The base of a bench machine needs a floor that carries its electrics and comes down with them for service. Measure back from the base's front face and sideways from its middle.

The shell's inside runs from 2 to 848.5 back, or to 846.5 at the flanged rear corners, and 393 to each side, with front corners of 33 mm inside radius. Four steel bars cross it at 56, 200, 480 and 750 back, each with M4 threads at 0 and ±370. Rubber feet with M8 studs screw into the bars at ±315, at 200 and 750 back, and hold the base 20 mm off the bench.

The floor carries four motor drives of 118 x 75 mm, a supply of 215 x 115 and three of 99 x 97, a relay, a terminal block and a 160 x 110 mm controller board, 3.3 kg in all. A fan in the rear wall draws air through. The floor needs an earth point. Make 150 a year.

Hidden and flat, this piece needs no paint and no bends: 1.5 mm galvanised sheet, laser cut. The zinc also gives the earth point bare metal.

It measures 784 x 842.5 mm, which leaves 1 mm to the shell at the front, the sides and the rear flanges. Twelve 5.5 mm holes take M4 screws into the four bars, with room for the scatter of a welded frame. The feet's studs pass through 11 mm holes, so each foot also clamps the sheet to its bar.

The units are all fixed from above. Their 26 fixing holes are 4.2 mm, for self-clinching M3 nuts and standoffs, since 1.5 mm is too thin to tap. The earth point has a 5.4 mm hole for an M4 nut.

Air enters near the front, through 20 slots of 60 x 5 mm, about 5,900 mm² together. It then crosses the electrics on its way to the fan, and the feet keep the slots clear of the bench.

The model, in build123d:

```python
"""Floor plate."""

from build123d import *

CLEAR = {3: 3.4, 4: 4.5, 5: 5.5, 6: 6.6, 8: 9}
CBORE = {3: 6.2, 4: 7.6, 5: 9.5}
CLINCH = {3: 4.2, 4: 5.4}  # holes for self-clinching nuts and standoffs
RIGHT = (1, 0, 0)
BACK = (0, 1, 0)
UP = (0, 0, 1)
CUT = Mode.SUBTRACT


def both(half, about=0):
    return (about - half, about + half)


def grid(xs, ys, zs):
    """All points that these coordinates give; each is a number or several."""
    xs, ys, zs = (v if isinstance(v, (tuple, list)) else (v,) for v in (xs, ys, zs))
    return [(x, y, z) for x in xs for y in ys for z in zs]


def row(count, pitch, about=0):
    return [about + pitch * (k - (count - 1) / 2) for k in range(count)]


WIDTH, DEPTH, CORNER = 790, 850, 35
HALF = WIDTH / 2
SHELL_T = 2
COVER_T = 1.5
REAR_Y = DEPTH - COVER_T
BAR_Y = (56, 200, 480, 750)
BAR_SCREW_X = (-370, 0, 370)
LEG_X = 315
LEG_Y = (200, 750)
MOTOR_SUPPLY_AT, LOGIC_SUPPLY_AT, DRIVER_SUPPLY_AT = (220, 380), (-262, 340), [(-225, 556), (-100, 556)]
MOTOR_SUPPLY_SCREW, SMALL_SUPPLY_SCREW, DRIVE_SCREW = grid(both(114), 0, 0), grid(both(56), 0, 0), grid(both(56), 0, 0)
DRIVE_AT = {"Z": (-225, 665), "Y1": (-75, 665), "Y2": (75, 665), "X": (225, 665)}
RELAY_AT, TERMINALS_AT, RELAY_SCREW, TERMINALS_SCREW = (60, 556), (210, 556), grid(0, both(33), 0), grid(both(55), 0, 0)
FLOOR_UNITS = [("Motor supply", MOTOR_SUPPLY_AT, MOTOR_SUPPLY_SCREW), ("Logic supply", LOGIC_SUPPLY_AT, SMALL_SUPPLY_SCREW), *(("Screwdriver supply", at, SMALL_SUPPLY_SCREW) for at in DRIVER_SUPPLY_AT),
               *(("Stepper drive", at, DRIVE_SCREW) for at in DRIVE_AT.values()), ("Stop relay", RELAY_AT, RELAY_SCREW), ("Terminal block", TERMINALS_AT, TERMINALS_SCREW)]
FLOOR_NUTS, FLOOR_EARTH = [(at[0] + x, at[1] + y, 0) for _, at, holes in FLOOR_UNITS for x, y, _ in holes], (290, 520, 0)
BOARD_AT = (0, 340)
BOARD_SCREW = grid((-75, 0, 75), both(50), 0)
PLANES = {"X": Plane.YZ, "Y": Plane.XZ, "Z": Plane.XY}
AXES = {"X": Vector(RIGHT), "Y": Vector(BACK), "Z": Vector(UP)}


def span(size):
    """From and to; a single number is a width about 0."""
    return tuple(sorted(size)) if isinstance(size, tuple) else both(size / 2)


def outline(corners):
    """A sketch through the corners; a third figure rounds that corner."""
    with BuildSketch(mode=Mode.PRIVATE) as sketch:
        Polygon(*[c[:2] for c in corners], align=None)
        for u, v, radius in (c for c in corners if len(c) == 3 and c[2]):
            fillet(sketch.vertices().sort_by_distance((u, v, 0))[0], radius)
    return sketch.sketch


def symmetric(half):
    """The corners of the right half, and their mirror images."""
    return half + [(-c[0], *c[1:]) for c in reversed(half)]


def prism(axis, along, section, mode=Mode.ADD):
    """Extrudes corners or a sketch along an axis: (y, z) along X, (x, z) along Y, (x, y) along Z."""
    start, end = span(along)
    sketch = outline(section) if isinstance(section, list) else section
    extrude(Pos(AXES[axis] * start) * (PLANES[axis] * sketch), end - start, dir=AXES[axis], mode=mode)


def slots(axis, along, centres, length, width, angle=0, mode=CUT):
    with BuildSketch(mode=Mode.PRIVATE) as sketch:
        with Locations(*[c[:2] for c in centres]):
            SlotOverall(length, width, rotation=angle)
    prism(axis, along, sketch.sketch, mode)


def pins(points, way, d, length, mode=Mode.ADD):
    with Locations(*[Plane(p, z_dir=way) for p in points]):
        Cylinder(d / 2, length, align=(Align.CENTER, Align.CENTER, Align.MIN), mode=mode)


def drilled(points, way, d, depth):
    pins(points, way, d, depth, CUT)


def cleared(points, way, m, depth, sunk=0):
    """Clearance holes, counterbored if sunk."""
    drilled(points, way, CLEAR[m], depth)
    if sunk:
        drilled(points, way, CBORE[m], sunk)


def shifted(points, x=0, y=0, z=0):
    return [(p[0] + x, p[1] + y, p[2] + z) for p in points]


edge = SHELL_T + 1
with BuildPart() as floor:
    prism("Z", (0, COVER_T), symmetric([(HALF - edge, edge, CORNER - edge), (HALF - edge, REAR_Y - edge, 3)]))
    cleared(grid(BAR_SCREW_X, BAR_Y, 0), UP, 5, COVER_T)
    drilled(grid(both(LEG_X), LEG_Y, 0), UP, 11, COVER_T)
    drilled(FLOOR_NUTS + shifted(BOARD_SCREW, *BOARD_AT), UP, CLINCH[3], COVER_T)
    drilled([FLOOR_EARTH], UP, CLINCH[4], COVER_T)
    slots("Z", (0, COVER_T), grid(row(20, 14), 128, 0), 60, 5, 90)  # cooling air comes in here

result = floor.part
```
